Air and steam blown off by an autoclave's purge valve, through a 2 mm orifice, have to reach the outlet at the back of the cabinet, and water condensing on the way must run out by itself. The valve's outlet points straight down and the outlet tee's mouth straight up; both are compression fittings that take 12 mm of a 10 mm tube, and from the tube stop in the valve the one in the tee lies 191 mm to the left, 100 mm to the rear and 525 mm lower. The insulated vessel, 344 mm across, has its axis 205 mm in front of the valve's outlet, the cabinet's rear wall begins 120 mm behind it, the line warms from 20 to 100 °C at each cycle, and 600 are needed a year.

Two vertical ends offset by √(191² + 100²) = 216 mm are joined by one sloping leg and two bends of 87 degrees in a single plane. The tube drops 85 mm, falls 216 x tan 3° = 11 mm as it crosses over, then drops 429 mm. With square bends the crossing would be level: some water would stay lying in it, and on a floor that leans 1 in 100 the wrong way its far end would stand 2 mm too high. On such a floor the sloping leg still falls 9 mm toward the tee, so the pipe empties by itself.

Copper tube, 10 x 1 mm, seals well in compression fittings and bends cold on a simple bender. Its 8 mm bore has 16 times the area of the valve's orifice, so the pipe does not hold back the purge.

Both bends have a 25 mm radius, 2.5 times the diameter, which keeps the tube from flattening. At each end the straight part is far longer than the 12 mm the fitting needs, so its ring grips round tube and not the start of a bend.

Heating by 80 degrees lengthens the drop by 525 x 80 x 0.000017 = 0.7 mm. The sloping leg flexes to take that up, where a straight pipe would push on both fittings. The tube stays 28 mm clear of the insulation.

The part in OpenSCAD (millimetres):

```openscad
// Purge pipe.

$fn = 96;

AXIS_Y = -55;
BORE_R = 150;
WALL = 2;
SOCKET_Z = 705;
SOCKET_L = 30;
PIPE_D = 10;
PIPE_WALL = 1;
PIPE_BEND = 25;
PIPE_IN = 20;
VALVE_REACH = 23;
DRAIN_X = -191;
DRAIN_Z = 140;
TEE_Y = 250;
DROP_R = BORE_R + WALL + SOCKET_L + VALVE_REACH;
PURGE_RUN = [DRAIN_X, TEE_Y - AXIS_Y - DROP_R];
PURGE_X = norm(PURGE_RUN);
PURGE_Z = -85;
PURGE_END = DRAIN_Z + 2 * PIPE_IN - SOCKET_Z;
FALL = 3;  // slope of the crossing in degrees, so that water runs out
BEND_ANGLE = 90 - FALL;
BEND_IN = PIPE_BEND * tan(BEND_ANGLE / 2);  // from the corner of two legs to the end of their bend
PURGE_LOW = PURGE_Z - PURGE_X * tan(FALL);  // height of the corner over the tee

eps = 0.01;

// bend in the XZ plane, about the origin, from +x toward +z
module bend(r) {
    rotate([90, 0, 0])
        rotate_extrude(angle = BEND_ANGLE)
            translate([PIPE_BEND, 0])
                circle(r);
}

// solid rod along the pipe's path, longer by extra at both ends
module pipe_run(r, extra = 0) {
    // upper leg
    translate([0, 0, PURGE_Z + BEND_IN - eps])
        cylinder(r = r, h = -PURGE_Z - BEND_IN + eps + extra);

    translate([PIPE_BEND, 0, PURGE_Z + BEND_IN])
        rotate([0, 180, 0])
            mirror([0, 0, 1])
                mirror([0, 0, 1])
                    bend(r);

    // crossing, which falls toward the tee
    translate([0, 0, PURGE_Z])
        rotate([0, 90 + FALL, 0])
            translate([0, 0, BEND_IN - eps])
                cylinder(r = r, h = PURGE_X / cos(FALL) - 2 * BEND_IN + 2 * eps);

    translate([PURGE_X - PIPE_BEND, 0, PURGE_LOW - BEND_IN])
        bend(r);

    // lower leg
    translate([0, 0, PURGE_END - extra])
        translate([PURGE_X, 0, 0])
            cylinder(r = r, h = PURGE_LOW - BEND_IN - PURGE_END + extra + eps);
}

difference() {
    pipe_run(PIPE_D / 2);
    pipe_run(PIPE_D / 2 - PIPE_WALL, eps);
}
```
